- Joins the steering gear's arm to an idler arm on the other side of a bus, so that both front wheels turn together.
- The two arms carry parallel pins of 22, 800 apart, which run along the bus. Each pin has 35.4 between its shoulder and its nut.
- Bronze bushes, 25 outside and 35 long, sit between link and pins.
- Both arms swing by 39 degrees each way and stay parallel.
- The steering gear gives up to 3,500 N m on an arm of 160. That pushes or pulls the link with 21.9 kN while the arm stands square to it, and with at most 3,500 / (0.16 x cos 39°) = 28.1 kN at full swing.
- It works in road spray.
- Needed: 50 a year.

A straight push-pull bar does this job, as the line between the pins passes through its middle and nothing bends it. I saw it from 35 mm square S355 bar, 860 long. Tube would be lighter but would need welded eyes.

The 35 along the pins fits between shoulder and nut with 0.4 to spare. The same 35 in height leaves 5 of steel above and below each bush. The weakest section is there: 28,100 N / (2 x 5 x 35) = 80 MPa. Buckling is far off, at about 400 kN for a free length of 800.

The ends reach 30 beyond the pins, so 17.5 of steel remains outside each hole. Both holes are reamed to 25 for the pressed bushes. Their distance matters more than anything else on the part, because an error turns one wheel against the other.

The model, in OpenSCAD:

```openscad
// Centre link.

$fn = 96;

DROP_PIVOT = [400, 642];
CENTRE_LINK = 35;
LINK_BUSH = [22, 25];

eps = 0.01;

half = CENTRE_LINK / 2;

difference() {
    cube([CENTRE_LINK, 2 * (DROP_PIVOT[0] + 30), CENTRE_LINK], center = true);
    for (y = [-DROP_PIVOT[0], DROP_PIVOT[0]])
        translate([-half - eps, y, 0])
            rotate([0, 90, 0])
                cylinder(d = LINK_BUSH[1], h = CENTRE_LINK + 2 * eps);
}
```
